On the deck of a stand, two of these catch and hold an airship's docking pegs. Heights count from the deck, which has a 9 mm hole for an M8 screw from below. The peg is 11 mm thick and comes to rest with its tip at 135.5; the tip is 3 mm wide and widens to full size over 8 mm, and a 6 mm neck runs from 10 to 17 mm above it. It may arrive 40 mm off, pressing down with only 1 N. A bought solenoid bolt locks the neck. It has an M10 nose 10 mm long, and its 5 mm bolt reaches 20.7 mm past the mounting face when shut and draws back 5. Over the deck, other parts of the ship, leads included, hang down to 225 mm. The moored ship pulls up on one of them with 16 N and bends the peg's seat with 0.75 N·m; 24 are wanted a year.

The ship presses with only 1 N, so the catching face must be steep. I make it a 45° cone with a 110 mm mouth, which takes in the 3 mm tip from 53 mm off. Its wall is 2.5 mm thick. The rim stands at 216 mm, 9 under the lowest of the ship's other parts.

The cone ends in a 12 mm throat, 0.5 mm clear of the peg all round, with a seat shaped to its tip. Below that the stem is a solid 30 mm column. It stays on the ground, so I don't hollow it out.

A 22 mm boss carries the latch at 148.3 mm, level with the peg's neck. Its face lies 24 mm from the centre line, so the shut bolt ends 3.3 mm from it, 0.3 off the neck; drawn back, it clears the throat. The latch screws into an M10 heat-set insert and the foot has an M8 one. PA12, sintered, gives funnel, side bore and boss in one piece without a mould.

CAD program (CadQuery, mm):

```python
"""Pedestal."""

import cadquery as cq

INSERTS = {3: 5.7, 8: 12.7, 10: 12.7}  # lengths of the heat-set inserts in sintered pieces
KEEL_Z = 2352
CLIP_LOW = -5.5
PEG_D = 11
PEG_L = 162
PEG_TIP = 3
PEG_CONE = 8
PEG_NECK_AT = 10
PEG_TOP = KEEL_Z + CLIP_LOW
RAIL_TOP = 1995
TUBE = 50
TUBE_TOP = RAIL_TOP + TUBE
THICK = 4
DECK_TOP = TUBE_TOP + THICK
PEDESTAL_D, PEDESTAL_H, PEDESTAL_HOLE = 30, 216, 18
FUNNEL_D, FUNNEL_WALL, PEG_PLAY = 110, 2.5, 1  # its 45 degree cone takes in a peg that is 53 off
LATCH_THREAD = 10
LATCH_SEAT = 24
LATCH_BOSS = 22
BOLT_D = 5
BOLT_GAP = 0.3


def turned(*profile):
    """A solid of revolution about z through (radius, z) points."""
    return cq.Workplane("XZ").polyline(profile).close().revolve(360, (0, 0, 0), (0, 1, 0))


def insert_room(d, depth):
    """The room of a heat-set insert whose mouth is at z = 0."""
    return cq.Workplane("XY").circle((d + 1) / 2).extrude(-depth)


PEG_SEAT, THROAT_R = PEG_TOP - PEG_L - DECK_TOP, (PEG_D + PEG_PLAY) / 2
LATCH_AT = cq.Plane(
    origin=(LATCH_SEAT, 0, PEG_SEAT + PEG_NECK_AT + BOLT_GAP + BOLT_D / 2),
    xDir=(0, 0, 1),
    normal=(1, 0, 0),
)  # on a pedestal; its x points up

r, rim = PEDESTAL_D / 2, FUNNEL_D / 2
body = turned(
    (0, 0),
    (r, 0),
    (r, PEDESTAL_H - FUNNEL_WALL - (rim + 1 - r)),
    (rim + 1, PEDESTAL_H - FUNNEL_WALL),
    (rim + 1, PEDESTAL_H),
    (0, PEDESTAL_H),
)
funnel = turned(
    (0, PEG_SEAT),
    (PEG_TIP / 2 + 0.3, PEG_SEAT),
    (THROAT_R, PEG_SEAT + PEG_CONE),
    (THROAT_R, PEDESTAL_H - (rim - THROAT_R)),
    (rim, PEDESTAL_H),
    (0, PEDESTAL_H),
)
boss = cq.Workplane(LATCH_AT).circle(LATCH_BOSS / 2).extrude(-LATCH_SEAT)
bolt_hole = cq.Workplane(LATCH_AT).circle(BOLT_D / 2 + 0.25).extrude(-LATCH_SEAT)
latch_room = insert_room(LATCH_THREAD, INSERTS[LATCH_THREAD] + 1).val().moved(LATCH_AT.location)

pedestal = (
    body.union(boss)
    .cut(funnel)
    .cut(latch_room)
    .cut(bolt_hole)
    .cut(insert_room(8, PEDESTAL_HOLE).rotate((0, 0, 0), (1, 0, 0), 180))
)

result = pedestal
```
